For levers, a switch pusher gets an exchangeable finger that moves a round lever up to 5 mm thick both ways while it leans up to 25°. The datum is the middle of the slider's underside, 1.85 mm behind its front; the lever points fore and aft about 7.5 mm below it, and the mounting surface is 12.5 mm below, but ends about 12 mm behind it. From its upper stop the slider moves up to 20 mm down. The finger plugs from the front into an I-shaped pocket 3 deep, 9 wide and 6 high, open below, with 2 mm bars, a 4.2 waist and two 1 mm wards on the floor of its upper bar outside y ±3. Through a window under the pocket's top, 2.3 wide and 1.78 high, it can catch on the slider's back, 4.2 behind the front, with 1.4 free beyond; a hand pull of about 10 N should free it. Loads are 10 N rated and 20 N at stall, indoors, for 100,000 fingers a year.

A closed ring moves the lever both ways without any grip to adjust. Its bore is 6 mm, but only a 1 mm land in the middle keeps that size; from there it flares to both faces. At 25° a 5 mm lever needs 5/cos 25° + tan 25° = 5.98 mm, so it just passes at nominal size; moulded samples must confirm it.

The ring is 9 mm outside and 3 mm thick. Even if its wall were 1 mm throughout, as at the flared faces, 20 N would bend it with about 20 × 4 / π = 25 N mm, or 51 MPa, below acetal's yield. At the upper stop, the ring's lower edge is 0.5 mm above the mounting surface; on its way down, the ring passes about 11 mm in front of that surface's edge.

Acetal also suits the catch, a 0.9 mm tongue that bends 0.35 mm behind the slider. The I-shaped key has 0.08 mm of gap, and notches for the wards. Ring, stem and key are one moulding, with 1.2 mm fillets where stem meets ring.

The part in build123d (millimetres):

```python
"""Ring finger."""

from math import radians, tan
from build123d import *

FACE_X = 18.6
SLIDER_BACK_X = 14.4
KEY_W, KEY_H, KEY_BAR, KEY_WAIST, KEY_R = 9, 6, 2, 4.2, 0.4
KEY_DEPTH = 3
KEY_GAP = 0.08
WARD_Y, WARD_H = 3, 1  # steps in the pocket's floor, which keep out a key that is turned back to front
LATCH_W, LATCH_T, LATCH_SLIT, LATCH_ROOM, LATCH_TIP_X = 1.8, 0.9, 0.5, 0.7, 13.45
LATCH_BARB, LATCH_RAMP = 0.35, 60
FINGER_X = 16.75
STEM_D = 3.6
RING_D, RING_BORE, RING_DROP = 9, 6, 7.5  # finger for toggle levers
RING_LAND, RING_FLARE = 1, 0.5  # its bore opens to both faces, so that a 5 mm lever can lean 25 degrees
FIT = 0.1
FROM_BASE = (Align.CENTER, Align.CENTER, Align.MIN)
SIDES = (1, -1)


def patch(xs, ys, z):
    """A level rectangle between two x and two y."""
    with BuildSketch(Plane.XY.offset(z)) as outline:
        with Locations((sum(xs) / 2, sum(ys) / 2)):
            Rectangle(abs(xs[1] - xs[0]), abs(ys[1] - ys[0]))
    return outline.sketch


def figure(plane, points):
    """A polygon on a plane, drawn anticlockwise whichever way its corners are listed."""
    turning = sum(a[0] * b[1] - a[1] * b[0] for a, b in zip(points, points[1:] + points[:1]))
    with BuildSketch(plane) as outline:
        with BuildLine():
            Polyline(*(points if turning > 0 else points[::-1]), close=True)
        make_face()
    return outline.sketch


def key_outline(plane, gap=0):
    """The I-shaped pocket, or with a gap all round the key that goes into it."""
    wide, waist = KEY_W / 2 - gap, KEY_WAIST / 2 - gap
    foot, head = KEY_BAR - gap, KEY_H - KEY_BAR + gap
    right = [(wide, 0), (wide, foot), (waist, foot), (waist, head), (wide, head), (wide, KEY_H - gap)]
    with BuildSketch(plane) as outline:
        with BuildLine():
            Polyline(*right, *[(-y, z) for y, z in reversed(right)], close=True)
        make_face()
        fillet(outline.vertices().filter_by(lambda corner: corner.Y > 1), KEY_R)
    return outline.sketch


def latch_ramp():
    """Foot and crest of the ramp that lies against the slider's back, from the finger's axis."""
    run = 1 / tan(radians(LATCH_RAMP))
    return SLIDER_BACK_X - FINGER_X + KEY_GAP * run, SLIDER_BACK_X - FINGER_X - LATCH_BARB * run


def make_key():
    """The key of every finger; the origin is on the finger's axis, under the key."""
    with BuildPart() as key:
        extrude(key_outline(Plane.YZ.offset(FACE_X - FINGER_X), KEY_GAP), -KEY_DEPTH)
        back = key.faces().sort_by(Axis.X)[0]
        chamfer(back.edges().filter_by(lambda edge: edge.center().Z > 0.1), 0.3)
        front = key.faces().sort_by(Axis.X)[-1]
        chamfer(front.edges().filter_by(lambda edge: edge.center().Z > 0.1), 0.1)
        # Notches in the back of its head for the slider's wards
        rear = FACE_X - FINGER_X - KEY_DEPTH
        for side in SIDES:
            extrude(patch((rear, rear + WARD_H + FIT), (side * (WARD_Y - 2 * FIT), side * KEY_W), KEY_H), -KEY_BAR, mode=Mode.SUBTRACT)
        # The tongue, freed by a slit at each side and a gap under it
        top, root, tip = KEY_H - KEY_GAP, FACE_X - FINGER_X - LATCH_T, LATCH_TIP_X - FINGER_X
        extrude(patch((tip, root), (-LATCH_W / 2 - LATCH_SLIT, LATCH_W / 2 + LATCH_SLIT), top), -LATCH_T - LATCH_ROOM, mode=Mode.SUBTRACT)
        foot, crest = latch_ramp()
        tongue = [(root, top), (foot, top), (crest, KEY_H + LATCH_BARB), (crest - 0.1, KEY_H + LATCH_BARB), (tip, top - 0.05), (tip, top - LATCH_T), (root, top - LATCH_T)]
        extrude(figure(Plane.XZ, tongue), LATCH_W / 2, both=True)
    return key.part


key = make_key()
back = Plane.YZ.offset(FACE_X - FINGER_X - KEY_DEPTH)
with BuildPart() as finger:
    with BuildSketch(back) as eye:
        Rectangle(STEM_D, RING_DROP, align=(Align.CENTER, Align.MAX))
        with Locations((0, -RING_DROP)):
            Circle(RING_D / 2)
            Circle(RING_BORE / 2, mode=Mode.SUBTRACT)
        fillet(eye.vertices().filter_by(lambda corner: -RING_DROP + RING_BORE / 2 < corner.Y < -1), 1.2)
    extrude(amount=KEY_DEPTH)
    for x, way in ((back.origin.X, 1), (back.origin.X + KEY_DEPTH, -1)):
        with Locations(Plane((x, 0, -RING_DROP), z_dir=(way, 0, 0))):
            Cone(RING_BORE / 2 + RING_FLARE, RING_BORE / 2, (KEY_DEPTH - RING_LAND) / 2, align=FROM_BASE, mode=Mode.SUBTRACT)
    add(key)

result = finger.part
```
